The spindle of our hand coffee mill joins the crank to the cone burr and also sets the grind by moving up and down. Heights are in mm above the underside of the foot bearing, at a medium setting:

- Foot bearing: 4.0 bore, 0 to 2.
- Cone: 6.0 bore, 3.5 to 25.5; 2.5 mm spring pin across at 6.5.
- Upper bearing: 7.1 bore, 77.1 to 82.1.
- Loose bush: 7.2 bore, 83.1 to 87.5.
- Setting nut: M7 x 0.75, 87.5 to 93.1.
- Crank hub: 101 to 108, with a 5 mm square hole, corners cut to 6.1.
- Cap nut: M4, seated at 108, threaded from 0.8 to 8.8 above its seat.

The spindle rises 2.5 and drops 1.5 from here while bearings, bush and nut keep their height. It goes in from below, and the nut goes on from the top. A drawer passes at -6.5. Worst load: 5 N m, with 42 N sideways at height 132. Make 50,000 a year.

Everything above the cone must pass the 7.1 mm bearing from below, so no step exceeds 7 mm. The nut then has to pass the square: its corners are cut to 6 mm, inside the core of an M7 x 0.75 thread.

From the foot up there is a 3.9 mm pivot, a 5.97 mm shank, a 7 mm journal, the setting thread, a 4.97 mm square and an M4 stud, 116.5 mm in all. The pivot starts at -2.5, so it still fills the foot bearing when fully raised and clears the drawer by 2.5 mm when lowered. The journal runs from 73 to 83.75, long enough to fill its bearing at both ends of travel.

At 5 N m the square sees about 16 x 5000/(π x 5³) = 205 MPa of shear; the cross-drilled shank is about as highly stressed. I therefore choose 23MnB4 bolt steel, headed from wire, with rolled threads, then milled, cross-drilled, hardened and ground. Short reliefs end both threads before their shoulders.

The model, in CadQuery:

```python
"""Spindle. Its z is the height in the mill; the underside of the foot bearing, the brief's zero, lies at z = 46."""

import cadquery as cq

RING_Z = 58
FINER, COARSER = 2.5, 1.5  # the spindle's travel up and down; it sets the exit gap from 0 to 1
CONE_Z = RING_Z - FINER
CONE_BORE = 6
BOSS_H = 6
CROSS_PIN_D = 2.5
CROSS_PIN_Z = CONE_Z - BOSS_H / 2
STRAP_T = 2
STRAP_Z = CONE_Z - BOSS_H - COARSER - STRAP_T
SPINDLE_D, PITCH, HUB_Z, HUB_H = 7, 0.75, 147, 7
BEARING_PLAY, FOOT_BEARING, SEAT_PLAY, JOURNAL_Z, THREAD_Z = 0.1, 4, 0.03, 119, 130.5
SQUARE, SQUARE_D, SQUARE_TOP = 5, 6, HUB_Z + HUB_H - 1  # across flats and corners
STUD_M, STUD_PITCH, SPINDLE_TOP = 4, 0.7, 160
FOOT_Z, STUD_Z = STRAP_Z - FINER, SQUARE_TOP + STUD_PITCH
SPINDLE_STEPS = [(FOOT_BEARING - BEARING_PLAY, CONE_Z - BOSS_H + 0.5), (CONE_BORE - SEAT_PLAY, JOURNAL_Z), (SPINDLE_D, THREAD_Z - PITCH),
                 (SPINDLE_D - 0.65 * PITCH, THREAD_Z), (SPINDLE_D, HUB_Z), (SQUARE_D, SQUARE_TOP), (STUD_M - 0.65 * STUD_PITCH, STUD_Z), (STUD_M, SPINDLE_TOP)]


def stack(start, *steps):
    """The profile of a stepped pin, from its steps' diameters and upper ends."""
    profile = [(0, start)]
    for diameter, end in steps:
        profile += [(diameter / 2, profile[-1][1]), (diameter / 2, end)]
    return profile + [(0, profile[-1][1])]


spindle = cq.Workplane("XZ").polyline(stack(FOOT_Z, *SPINDLE_STEPS)).close().revolve(360, (0, 0), (0, 1))

flats = (
    cq.Workplane("XY", origin=(0, 0, HUB_Z))
    .circle(SPINDLE_D)
    .rect(SQUARE - SEAT_PLAY, SQUARE - SEAT_PLAY)
    .extrude(HUB_H)
)
cross_pin = cq.Workplane("YZ", origin=(0, 0, CROSS_PIN_Z)).circle(CROSS_PIN_D / 2).extrude(SPINDLE_D, both=True)

result = spindle.cut(flats).cut(cross_pin)
```
